A rubber suction cup needs a rigid core that anchors the rubber and takes a screwed stud. Depths are below the face where the stud's washer seats.

- Stud: M10 × 1.25, reaching 10 mm deep. Its thread may still be running out at the seat, or 0.2 mm below it with a thin washer.
- Washer: bore 10.5 mm, outside 20 mm, clamped with 2 kN.
- Rubber hub: 37.5 mm across, wanting at least 2.5 mm of rubber outside the core. The cavity's roof lies 11 mm deep, and the core must stay above it.
- The mould closes round the core over 2 mm at each end, inside a 17 mm circle.
- Load: 125 N pull along the axis, 62.5 N sideways at the cavity's roof, and 7 N m when the stud is undone.
- It is loaded by hand into a hot mould and must not go in wrong.
- Yearly need: 20,000.

A flange in the rubber and a boss for the thread do the two jobs. The boss is 15 mm across, which leaves 2.5 mm of wall outside the thread, and 10 mm tall, ending 1 mm above the roof. The flange is 32 mm across, so 2.75 mm of rubber covers its rim.

The flange is 2 mm thick: 125 N at a 4 mm lever over a 53 mm root gives about 14 MPa, and the side load adds a few. Six 4 mm holes let the rubber join through it.

The flange sits midway and both ends are countersunk to 11.6 mm, so either side can face up. The countersink also clears the stud's thread run-out and leaves 8.4 mm of engagement. The washer seats from there out to 14 mm.

C10C steel is cold headed, because turning from 32 mm bar would waste three quarters of it. Drilling and tapping follow, then phosphate to give the bond a key.

CAD program (FreeCAD, mm):

```python
"""Support plate. Z rises from its lower end, 10 mm deep; the washer seats at Z = PLATE_H."""

import math

import FreeCAD as App
import Part
from FreeCAD import Vector

PLATE_D, PLATE_T = 32, 2
PLATE_H = 10  # engages one diameter, countersinks included, and ends 1 short of the roof
BOSS_D, BOSS_FILLET = 15, 1  # the washer seats on the boss
PLATE_EDGE_R = 0.5
KEYS, KEY_D, KEY_CIRCLE = 6, 4, 24  # holes that the rubber keys through
PLATE_SINK_D = 11.6  # keeps the first thread clear of the stud's run-out, also under the thinnest washer
FLANGE_Z = (PLATE_H - PLATE_T) / 2
STUD_D = 10


def corners_at(shape, radius):
    """The circular edges of a turned shape that lie at that radius, lowest first."""
    edges = [e for e in shape.Edges
             if isinstance(e.Curve, Part.Circle) and abs(e.Curve.Radius - radius) < 0.01]
    return sorted(edges, key=lambda e: e.Curve.Center.z)


def plate_blank():
    """Flange and boss with the key holes: the room that the plate takes in the rubber."""
    boss = Part.makeCylinder(BOSS_D / 2, PLATE_H)
    flange = Part.makeCylinder(PLATE_D / 2, PLATE_T, Vector(0, 0, FLANGE_Z))
    blank = boss.fuse(flange).removeSplitter()
    blank = blank.makeFillet(BOSS_FILLET, corners_at(blank, BOSS_D / 2)[1:-1])
    rims = corners_at(blank, BOSS_D / 2)
    blank = blank.makeFillet(PLATE_EDGE_R, [rims[0], rims[-1], *corners_at(blank, PLATE_D / 2)])
    for i in range(KEYS):
        angle = 2 * math.pi * i / KEYS
        center = Vector(KEY_CIRCLE / 2 * math.cos(angle), KEY_CIRCLE / 2 * math.sin(angle), 0)
        blank = blank.cut(Part.makeCylinder(KEY_D / 2, PLATE_H, center))
    return blank


plate = plate_blank().cut(Part.makeCylinder(STUD_D / 2, PLATE_H))
# 90 degree countersinks: each cone is as deep as its radius
for z, direction in ((PLATE_H, -1), (0, 1)):
    sink = Part.makeCone(PLATE_SINK_D / 2, 0, PLATE_SINK_D / 2, Vector(0, 0, z), Vector(0, 0, direction))
    plate = plate.cut(sink)

result = plate
Part.show(result)
```
